The thumb of an artificial hand has an opening at the back of its root, through which its frame is reached. This part closes it. Origin on the hinge axis; x to the thumb's back, y across, z to the tip (mm).

- Thumb's outer form, to be continued: back at x 19.7, 21.3, 22.5 and half width 11.4, 11.3, 10.9, at z 0, 12, 28.
- Thumb shell: flat flanks at y ±9.1; open at the back from the base's edge to z 31.75. The flats reach back to x 13.15 below z 8, and to x 12 from there to z 28. On their other side, and across the back, stands a step, 0.25 outside this part's edge: at x 5.8 beside the opening, x -4.85 behind the hinge, and z 31.75 at x 21.
- Hinge pin: 4 mm, ends at y ±9.
- Metal frame: 15 wide; its back is a 17.2 radius about the hinge, then rises 2.5° toward the tip. M2 thread in its +y side at x 10.7, z 2.5.
- Fixed base: its edge is a 9.95 radius about the hinge up to x 8.4, z -5.3, and runs from there in a wave through x 10.2, z -4.5, x 14, z -5.2 and x 17.8, z -3.3 to x 23, z 0.65. The thumb bends 60° away from it.
- Load: handling and knocks only.
- 200 hands a year, one each.

The part carries no grip, but its outside is a free-form surface that must meet its neighbours. At 200 a year a mould would not pay, so it is printed in PA12 powder, which needs no draft or tool.

It is a saddle. Two cheeks lie on the shell's flat flanks and fill the space out to the thumb's skin, 2.3 mm thick at the hinge and 1.8 mm toward the tip. The back bridges the opening. It is 2.2 mm thick at the hinge, 1.9 mm at z 9, where its inside steps outward, and about 3.5 mm near the tip, and stays at least 0.3 mm clear of the metal frame.

The cheeks already stop it from moving sideways, so one M2 countersunk screw holds it. Its head sits in a 4.6 mm recess on the +y side. The lower edge follows the base's edge, 0.35 mm above it. Bending the thumb lifts the cover away from the base, so the two need no overlap.

The model, in CadQuery:

```python
"""Thumb cover."""

import math
import cadquery as cq

CLEAR = {1.6: 1.8, 2: 2.2, 2.5: 2.7, 3: 3.4, 4: 4.5, 5: 5.3}
SUNK_HEAD = 2.24  # ISO 10642, times the thread
SPIGOT_HIGH = 0.8
THRUST_BEARING = (5, 10, 4)
THUMB_ROOT = 9.6
THUMB_ROWS = [(-10.9, -2, 3, 5, 2.4, 2.4), (-10.2, -4.6, 7, 8, 2.6, 2.6), (-8, -7.5, 14, 10.3, 2.8, 2.8), (-5, -9.3, 19.2, 11.2, 2.9, 2.7), (0, -10.4, 19.7, 11.4, 2.9, 2.7), (7, -9, 20.6, 11.4, 2.9, 2.7), (12, -5.8, 21.3, 11.3, 2.9, 2.6),
              (16, -3.3, 21.9, 11.2, 2.9, 2.6), (21, -1.7, 22.6, 11, 2.9, 2.5), (28, -1.1, 22.5, 10.9, 2.9, 2.5), (37, -1.8, 22, 10.7, 2.9, 2.4), (46, -3, 20.9, 10.5, 2.9, 2.4), (55, -4.7, 19.2, 10.2, 2.9, 2.4),
              (62, -6, 17.1, 9.8, 2.9, 2.4), (68.5, -7.1, 13.8, 9.3, 2.9, 2.4), (75, -8.1, 9.7, 8.6, 2.8, 2.5), (79, -8.1, 7.2, 7.7, 2.7, 2.5), (82.3, -6.7, 4.8, 6, 2.5, 2.4), (84.1, -4, 2.4, 3.7, 2.3, 2.2), (84.7, -1.4, 0.6, 1.2, 2, 2)]
SKIRT = [(8, -5.2), (10.2, -4, 1.5), (14, -5.4, 5), (17.8, -3, 8), (23, 1)]
THUMB_COVER_SEAM = [(26, -12), (26, 32), (21, 31.5), (12, 29.6, 12), (5.8, 26.3, 7), (6.3, 10.5, 10), (2.6, 5.2, 6), (-4.6, 2.7, 3), (-4.6, -3, 5), (1, -8.2, 7), (7, -7.4), (7, -12)]
DRIVE_TILT = 8.5
FRAME_HALF = 7.5
FRAME_BACK = 17.2
FRAME_FLARE = 11
FRAME_BELLY = 6.5
FRAME_CHAMFER = 2.2
THUMB_COLLAR_FLOOR = 22.5
THUMB_FLOAT = 0.1
THUMB_COLLAR = 1.1
BUFFER_DISC, BUFFER_DISCS = (8, 4.2, 0.4, 0.6), 3  # outside, bore, thickness, height
THUMB_THRUST_Z = THUMB_COLLAR_FLOOR + BUFFER_DISCS * BUFFER_DISC[3] + THUMB_FLOAT + THUMB_COLLAR
FRAME_END = THUMB_THRUST_Z + THRUST_BEARING[2] + SPIGOT_HIGH
THUMB_CORE_HALF, THUMB_COVER_SCREW = 9.1, (10.7, 2.5)


def outline(workplane, corners):
    """A polygon of corners (u, v) or (u, v, radius)."""
    points = [complex(*c[:2]) for c in corners]
    for k, (p, corner) in enumerate(zip(points, corners)):
        back, on = [(q - p) / abs(q - p) for q in (points[k - 1], points[(k + 1) % len(points)])]
        turn = on / back
        radius, half = corner[2] if len(corner) > 2 else 0, abs(math.atan2(turn.imag, turn.real)) / 2
        leg, inward = radius / math.tan(half), (back + on) / (abs(back + on) or 1)
        start, middle, end = p + back * leg, p + inward * (radius / math.sin(half) - radius), p + on * leg
        workplane = workplane.lineTo(start.real, start.imag) if k else workplane.moveTo(start.real, start.imag)
        if radius:
            workplane = workplane.threePointArc((middle.real, middle.imag), (end.real, end.imag))
    return workplane.close()


def across(corners, y0, y1):
    """Extrudes an (x, z) profile from y0 to y1."""
    return outline(cq.Workplane("XZ", origin=(0, y1, 0)), corners).extrude(y1 - y0)


def upright(corners, z0, z1):
    """Extrudes an (x, y) plan from z0 to z1."""
    return outline(cq.Workplane("XY", origin=(0, 0, z0)), corners).extrude(z1 - z0)


def running(steps):
    """The distance run before each step and after the last."""
    run = [0]
    for step in steps:
        run.append(run[-1] + step)
    return run


def even(rows, count):
    """Rows at even steps, on curves that pass through the given ones and never overshoot them."""
    steps = [math.hypot(b[0] - a[0], max(abs(v - u) for u, v in zip(a[1:4], b[1:4]))) for a, b in zip(rows, rows[1:])]
    rates = [[(v - u) / h for u, v in zip(a, b)] for a, b, h in zip(rows, rows[1:], steps)]
    slopes = [rates[0], *([2 * p * q / (p + q) if p * q > 0 else 0 for p, q in zip(a, b)] for a, b in zip(rates, rates[1:])), rates[-1]]
    run, out = running(steps), []
    for s in (run[-1] * i / (count - 1) for i in range(count)):
        k = min(sum(r <= s for r in run), len(steps)) - 1
        t, h = (s - run[k]) / steps[k], steps[k]
        out.append([(1 + 2 * t) * (1 - t) ** 2 * a + t * (1 - t) ** 2 * h * p + t * t * (3 - 2 * t) * b + t * t * (t - 1) * h * q for a, b, p, q in zip(rows[k], rows[k + 1], slopes[k], slopes[k + 1])])
    return out


def half_section(fine, z, way, count):
    """A spline at height z through points spaced evenly along a fine line, leaving and returning along x."""
    run = running(math.dist(a, b) for a, b in zip(fine, fine[1:]))
    points = []
    for s in (run[-1] * k / count for k in range(1, count)):
        i = sum(r <= s for r in run) - 1
        points.append(tuple(a + (b - a) * (s - run[i]) / (run[i + 1] - run[i]) for a, b in zip(fine[i], fine[i + 1])))
    ways = [cq.Vector(w * run[-1] / count, 0, 0) for w in (way, -way)]
    return cq.Edge.makeSpline([cq.Vector(*p, z) for p in (fine[0], *points, fine[-1])], ways, parameters=list(range(count + 1)), scale=False)


def bow(middle, crown, y0, y1, fullness):
    """Half a superellipse from y0 to y1 that rises from x = middle to x = crown."""
    turns = [k * math.pi / 300 for k in range(1, 300)]
    inner = [(middle + (crown - middle) * math.sin(t) ** (2 / fullness), (y0 + y1) / 2 + (y0 - y1) / 2 * math.copysign(abs(math.cos(t)) ** (2 / fullness), math.cos(t))) for t in turns]
    return [(middle, y0), *inner, (middle, y1)]


def limb(rows, count=20):
    """A smooth solid along z through rows of z, least x, greatest x, half width and the fullness of both sides."""
    sections = [
        cq.Wire.assembleEdges([
            half_section(bow((x0 + x1) / 2, x1, -half, half, n1), z, 1, 12),
            half_section(bow((x0 + x1) / 2, x0, half, -half, n0), z, -1, 12),
        ])
        for z, x0, x1, half, n0, n1 in even(rows, count)
    ]
    return cq.Workplane(obj=cq.Solid.makeLoft(sections))


def frame_plan(room=0.0, back=FRAME_BACK, belly=FRAME_BELLY):
    back, half = back + room, FRAME_HALF + room
    return [(belly - room, -half), (back - FRAME_CHAMFER, -half), (back, FRAME_CHAMFER - half), (back, half - FRAME_CHAMFER), (back - FRAME_CHAMFER, half), (belly - room, half)]


def frame_sweep(room=0.0):
    """The round that the frame's tail turns in."""
    section = [(0, -FRAME_HALF - room), *frame_plan(room)[1:5], (0, FRAME_HALF + room)]
    return cq.Workplane("XY").polyline(section).close().revolve(360, (0, 0), (0, 1))


def frame_back(room=0.0):
    """What lies before the frame's chamfered back: round at the tail, and flaring from there."""
    flare = upright(frame_plan(room, belly=-FRAME_BACK), 0, 2 * FRAME_END)
    return frame_sweep(room).union(flare.rotate((0, 0, 0), (0, 1, 0), FRAME_FLARE))


def base_side():
    """The base's side of the seam at the thumb's root; the thumb's skirt lifts off it as the thumb bends."""
    root = cq.Workplane("XZ", origin=(0, 13, 0)).circle(THUMB_ROOT).extrude(26)
    return across([(-14, -2), (0, 0), *SKIRT, (23, -45), (-14, -45)], -13, 13).cut(root)


def thumb_cover_region():
    """The cover is a saddle: flat cheeks outside the shell, and a back that stands clear of the frame."""
    half = THUMB_CORE_HALF
    return (
        across(THUMB_COVER_SEAM, -13, 13)
        .cut(upright([(-12, -half), (13, -half, 4), (19, -5, 3), (19, 5, 3), (13, half, 4), (-12, half)], 9, 35))
        .cut(upright([(-12, -half), (13.4, -half), (13.4, half), (-12, half)], -15, 10))
    )


THUMB_COVER_SEAT = 10.5

cover = (
    limb(THUMB_ROWS, 40)
    .intersect(thumb_cover_region())
    .cut(base_side())
    .cut(upright(frame_plan(0.3), -15, 10))
    .cut(frame_back(0.3).rotate((0, 0, 0), (0, 1, 0), -DRIVE_TILT))
)

x, z = THUMB_COVER_SCREW  # on the +y side
cover = (
    cover.copyWorkplane(cq.Workplane("ZX", origin=(0, 13, 0)))
    .pushPoints([(z, x)])
    .hole(4.6, 13 - THUMB_COVER_SEAT)
)
cover = (
    cover.copyWorkplane(cq.Workplane("ZX", origin=(0, THUMB_COVER_SEAT, 0)))
    .pushPoints([(z, x)])
    .cskHole(CLEAR[2], SUNK_HEAD * 2, 90, 3)
)

result = cover
```
